Design the upper half of a swinging arm that carries one motor of a toy quadcopter. Heights are from the table; x runs from the pivot axis to the motor axis at 14.7 mm.

- Pivot: fixed post, 4.3 mm at z 17.6, tapering 0.6° a side downward. Ceiling z 17.6, floor z 10.7. A boss with inner radius 3.95 surrounds it above z 12.8; its opening stops a 5 mm beam at both ends of 110°.
- Spring finger: inner face 3.88 from the axis and 0.4 wide between 45° flanks at z 11.5 to 12.3, 5 N/mm, at 180° from the arm when open and 70° when folded. It should click near 10 N·mm.
- Motor: 6 x 15 mm, face at z 21.9, nose 2.2 mm, pulling upward with 12 g. Propeller from z 23.1.
- Cup below: meets you at z 14.1, with a 1.05 mm peg at x 7.5 and a catch bar 3.8 from the motor axis, underside z 16.
- Two 0.5 mm leads run from motor to body at every fold.

Landing: 10 N upward at the motor. 800,000 a year.

An arm that hits walls should be tough and run dry on its post, so it is PA6, injection moulded with a straight pull.

The eye's bore is 4.4 mm at the top and tapers like the post, which leaves 0.05 mm a side. The hub is 5.5 mm long to carry the landing's 147 N·mm. Under it a hollow 3.15 mm in radius lets the leads pass round the post, and a 150° gap in its wall lets them out at every fold.

Round the eye runs a track of radius 3.98. It bends the finger 0.1 mm on the plain part and 0.33 over the crests, then drops to a ramp where 0.15 mm is left to press the arm to its stop.

The motor goes in from below against a collar, which takes the thrust. Four ribs grip the can by 0.05 mm each. The four windows round the pod's top have sides leaning 3°, so the mould's halves can shut there. A barb 0.35 mm proud takes the cup's catch.

The part in build123d (millimetres):

```python
"""Arm."""

import functools
import math
from build123d import *

ARM = 14.7  # pivot to rotor axis
OPEN = 45
FOLDED = 155
DRAFT = 1
CORE_DRAFT = 0.6
SHUT_OFF = 3  # where the halves of a mould shut on each other
CAP_UNDER = 17.6
POST_D = 4.3
EYE_R, EYE_UNDER, EYE_TOP = 3.8, 10.8, 17.4
EYE_BORE, EYE_HUB_R = POST_D + 0.1, 2.85
EYE_IN_R, EYE_HUB = 3.15, 11.9  # the leads pass round the post in this hollow
LEAD_GAP, LEAD_GAP_TOP = (50, 125, 200), 11.4  # start, middle and end of the gap by which the leads leave the eye at every fold
TRACK_R, TRACK_FROM, TRACK_UNDER, TRACK_TOP = 3.98, 18, 11.5, 12.3
TRACK_LEAN, TRACK_LEAD_IN = 4, 35  # it leans like the bent finger, which lies flat on it, and a cone above it lifts the finger as the arm goes in
RAMP = [(3.7, -0.14), (4.2, 0.36), (4.17, 0.66)]  # foot and crest, along and across the finger: they bend its tip 0.15 at rest and 0.33 at most
BEAM_W, BEAM_TOP, BEAM_EDGE, ARM_SEAM, ARM_WALL = 5, 16.8, 0.2, 14.1, 0.7
PEG_X = 7.5
PEG_D = 1
PEG_FOOT_D = 1.5
PEG_WEB, BEAM_POCKET_W = 1.8, 2
POD_R, POD_TOP, POD_HOLE_D = 3.7, 22.6, 3
POD_WINDOW_W, POD_WINDOW_Z = 3, 18.3
BARB_W, BARB_H, BARB_TOP = 2.2, 0.35, 15.85
MOTOR_D = 6
MOTOR_FACE = 21.9
POD_BORE, MOTOR_GRIP, GRIP_RIB_R = MOTOR_D + 0.05, 0.1, 0.5  # four crush ribs in the pod's bore stand so much under the can
DETENT = 225  # direction of the spring finger from the pivot, on the same scale as OPEN and FOLDED


def lean(height, draft=DRAFT):
    return height * math.tan(math.radians(draft))


def polar(radius, angle):
    return Vector(radius, 0).rotate(Axis.Z, angle)


def level(z):
    return Plane.XY.offset(z)


def turned(profile, at=(0, 0)):
    """A body of revolution about a vertical axis, from (radius, height) corners."""
    with BuildPart() as body:
        with BuildSketch(Plane.XZ):
            Polygon(*profile, align=None)
        revolve(axis=Axis.Z)
    return Pos(*at) * body.part


def detent_track():
    open_end, folded_end = ([Vector(u, side * v).rotate(Axis.Z, DETENT - angle) for u, v in RAMP] + [polar(TRACK_R, DETENT - angle + side * TRACK_FROM)]
                            for side, angle in ((-1, OPEN), (1, FOLDED)))
    with BuildSketch() as outline:
        with BuildLine():
            Polyline(*open_end[::-1], (0, 0), *folded_end)
            RadiusArc(open_end[-1], folded_end[-1], TRACK_R)
        make_face()
        fillet(outline.vertices().filter_by(lambda corner: Vector(corner).length > TRACK_R + 0.1), 0.1)
    crest, top = RAMP[1][0], ARM_SEAM
    with BuildPart() as track:
        for z in (TRACK_UNDER, top):
            with BuildSketch(level(z)):
                add(outline.sketch)
                scale(by=1 - lean(z - TRACK_UNDER, TRACK_LEAN) / TRACK_R, about=(0, 0, 0))
        loft(ruled=True)
        add(turned([(0, TRACK_UNDER), (crest + lean(TRACK_TOP - TRACK_UNDER, TRACK_LEAD_IN), TRACK_UNDER), (crest - lean(top - TRACK_TOP, TRACK_LEAD_IN), top), (0, top)]), mode=Mode.INTERSECT)
    return track.part


@functools.cache
def make_arm():
    """Eye, top of the beam and top of the motor pod. The pivot is the z axis, and the arm points along +x."""
    pod_top_r = POD_R - lean(POD_TOP - ARM_SEAM, CORE_DRAFT)
    bore_r = POD_BORE / 2
    with BuildPart() as arm:
        with BuildSketch(Plane.XZ):
            Polygon((0, EYE_UNDER), (EYE_R - lean(TRACK_UNDER - EYE_UNDER), EYE_UNDER), (EYE_R, TRACK_UNDER), (EYE_R - lean(EYE_TOP - TRACK_UNDER, CORE_DRAFT), EYE_TOP - 0.2),
                    (EYE_R - 0.25, EYE_TOP), (0, EYE_TOP), align=None)
        revolve(axis=Axis.Z)
        add(detent_track())
        with BuildSketch(level(ARM_SEAM)):
            Rectangle(ARM, BEAM_W, align=(Align.MIN, Align.CENTER))
        extrude(amount=BEAM_TOP - ARM_SEAM, taper=DRAFT)
        fillet(arm.edges().filter_by(Axis.X).filter_by_position(Axis.Z, BEAM_TOP - 0.01, BEAM_TOP + 0.01), BEAM_EDGE)
        add(turned([(0, ARM_SEAM), (POD_R, ARM_SEAM), (pod_top_r, POD_TOP - 0.6), (pod_top_r - 0.6, POD_TOP), (0, POD_TOP)], (ARM, 0)))
        add(pod_barb())
        # Motor bore, and four windows that leave a collar on four posts
        add(turned([(0, ARM_SEAM), (bore_r + 0.15, ARM_SEAM), (bore_r, ARM_SEAM + 0.4), (bore_r, MOTOR_FACE), (POD_HOLE_D / 2, MOTOR_FACE), (POD_HOLE_D / 2, POD_TOP), (0, POD_TOP)], (ARM, 0)), mode=Mode.SUBTRACT)
        add(pod_windows(), mode=Mode.SUBTRACT)
        with Locations((ARM, 0)):
            with PolarLocations((MOTOR_D - MOTOR_GRIP) / 2 + GRIP_RIB_R, 4):
                add(grip_rib())
        # Bearing bore, room for the leads and their two ways out
        add(turned([(0, EYE_UNDER), (EYE_IN_R, EYE_UNDER), (EYE_IN_R - lean(EYE_HUB - EYE_UNDER), EYE_HUB), (0, EYE_HUB)]), mode=Mode.SUBTRACT)
        add(eye_bore(), mode=Mode.SUBTRACT)
        with BuildSketch(level(EYE_UNDER)):
            Rectangle(2 * EYE_R, BEAM_W - 2 * ARM_WALL, align=(Align.MIN, Align.CENTER))
            Circle(EYE_HUB_R - 0.05, mode=Mode.SUBTRACT)
        extrude(amount=ARM_SEAM - EYE_UNDER, taper=DRAFT, mode=Mode.SUBTRACT)
        with BuildSketch(level(EYE_UNDER)):
            Polygon((0, 0), *[polar(2 * EYE_R, a) for a in LEAD_GAP], align=None)
        extrude(amount=LEAD_GAP_TOP - EYE_UNDER, mode=Mode.SUBTRACT)
        # Two pockets under the beam, and between them the hole for the cup's peg
        with BuildSketch(level(ARM_SEAM)):
            for x0, x1 in ((EYE_R, PEG_X - PEG_WEB / 2), (PEG_X + PEG_WEB / 2, ARM - POD_R)):
                with Locations(((x0 + x1) / 2, 0)):
                    Rectangle(x1 - x0, BEAM_POCKET_W)
        extrude(amount=BEAM_TOP - ARM_WALL - ARM_SEAM, taper=DRAFT, mode=Mode.SUBTRACT)
        add(turned([(0, ARM_SEAM), (PEG_D / 2 + 0.2, ARM_SEAM), (PEG_D / 2, ARM_SEAM + 0.3), (PEG_D / 2, BEAM_TOP - 0.15), (PEG_FOOT_D / 2, BEAM_TOP), (0, BEAM_TOP)], (PEG_X, 0)), mode=Mode.SUBTRACT)
    return arm.part


def eye_bore():
    """Tapered like the post, with a lead-in at the top."""
    top, foot = EYE_BORE / 2 - lean(CAP_UNDER - EYE_TOP + 0.4, CORE_DRAFT), EYE_BORE / 2 - lean(CAP_UNDER - EYE_HUB, CORE_DRAFT)
    return turned([(0, EYE_HUB), (foot, EYE_HUB), (top, EYE_TOP - 0.4), (top + 0.3, EYE_TOP), (0, EYE_TOP)])


def pod_barb():
    """Catch for the cup's loop, curved like its bar."""
    with BuildPart() as barb:
        add(turned([(POD_R - 0.4, ARM_SEAM), (POD_R - 0.1, ARM_SEAM), (POD_R + BARB_H, BARB_TOP - 0.3), (POD_R + BARB_H, BARB_TOP), (POD_R - 0.4, BARB_TOP)], (ARM, 0)))
        with Locations((ARM, 0, ARM_SEAM)):
            Box(2 * POD_R, BARB_W, POD_TOP, align=(Align.MIN, Align.CENTER, Align.MIN), mode=Mode.INTERSECT)
    return barb.part


def grip_rib():
    """Half round, with a lead-in at its foot."""
    with BuildPart() as rib:
        add(turned([(0, ARM_SEAM + 0.5), (GRIP_RIB_R - 0.15, ARM_SEAM + 0.5), (GRIP_RIB_R, ARM_SEAM + 1.3), (GRIP_RIB_R, MOTOR_FACE), (0, MOTOR_FACE)]))
        split(bisect_by=Plane.YZ, keep=Keep.BOTTOM)
    return rib.part


def pod_windows():
    """Their sides and their backs lean, since the mould's halves shut on each other there."""
    collar_r = MOTOR_D / 2 - lean(POD_TOP - POD_WINDOW_Z, SHUT_OFF)
    with BuildPart() as windows:
        for angle in (45, 135):
            with BuildSketch(Plane((ARM, 0, POD_WINDOW_Z), x_dir=polar(1, angle + 90), z_dir=polar(1, angle))) as window:
                Trapezoid(POD_WINDOW_W + 2 * lean(2 * POD_R, SHUT_OFF), 2 * POD_R, 90 - SHUT_OFF, rotation=180, align=(Align.CENTER, Align.MAX))
                fillet(window.vertices().group_by(Axis.Y)[0], 0.6)
            extrude(amount=POD_R + 1, both=True)
        add(turned([(0, POD_WINDOW_Z), (MOTOR_D / 2, POD_WINDOW_Z), (collar_r, POD_TOP - 0.3), (collar_r - 0.3, POD_TOP), (0, POD_TOP)], (ARM, 0)), mode=Mode.SUBTRACT)
    return windows.part


result = make_arm()
```
